If the hot bath of our wafer etch bench is overfilled, the surplus must run off safely. Please design the upright overflow for it. The bath holds sulphuric acid and peroxide at up to 150 °C, and is made of quartz.

An overflow channel 40 mm wide surrounds the inner tank. Take the underside of the channel's floor as datum. The floor is 10 mm thick and has a hole of 19.05 mm in the middle of the channel's width, where the joint must be tight. Below it, a flare union with clamp nuts for plain 19.05 mm tube has its mouth 25 mm under the datum and a socket 15 mm deep.

The inner tank spills into the channel by holes whose lower edges are 112.5 mm above the datum. The lowest holes in the channel's outer wall begin at 127 mm. The channel's free area is 688 cm², and a batch pushes about 2 litres into it. One per machine, 12 a year.

Quartz glass is the natural choice: it bears the acid at 150 °C, and it can be fused into the quartz floor, so the joint needs no seal. The part is a straight tube, sawn to length.

Its height does the work. The rim stands 105 mm above the datum. That is 7.5 mm below the inner tank's spill holes and 22 mm below the first hole in the outer wall, so a slow overfill reaches neither; the highest rate is to be tested. Up to the rim the channel holds 688 cm² × 9.5 cm = 6.5 litres, so at two-thirds full it still takes the 2 litres that a batch displaces.

The lower end reaches 40 mm under the datum and fills the union's 15 mm socket. Total length is 145 mm. The outside is 19.05 mm to suit hole and union, and the bore is 15.85 mm. In the 40 mm channel this leaves about 10 mm on either side for the flow.

The model, in build123d:

```python
"""Quartz standpipe. An overfilled bath runs off by it, below every hole of the collar, which is the overflow channel.

z = 0 is the tube's lower end, 40 mm under the datum. COLLAR_Z (the datum) and OVERFILL_Z (the rim) are heights above the shop floor.
"""

from build123d import *

COLLAR_Z = 930
PIPE_D = 19.05
PIPE_BORE = 15.85
NOZZLE_OUT = 40
OVERFILL_Z = 1035


def turned(*steps, start=0, bore=0):
    """A round piece along z, from steps (diameter, length)."""
    outline, z = [(bore / 2, start)], start
    for d, length in steps:
        outline += [(d / 2, z), (d / 2, z + length)]
        z += length
    with BuildPart() as piece:
        with BuildSketch(Plane.XZ):
            Polygon(*outline, (bore / 2, z), align=None)
        revolve(axis=Axis.Z)
    return piece.part


bore = PIPE_BORE
d = PIPE_D
width = NOZZLE_OUT + OVERFILL_Z - COLLAR_Z

result = turned((d, width), bore=bore)
```
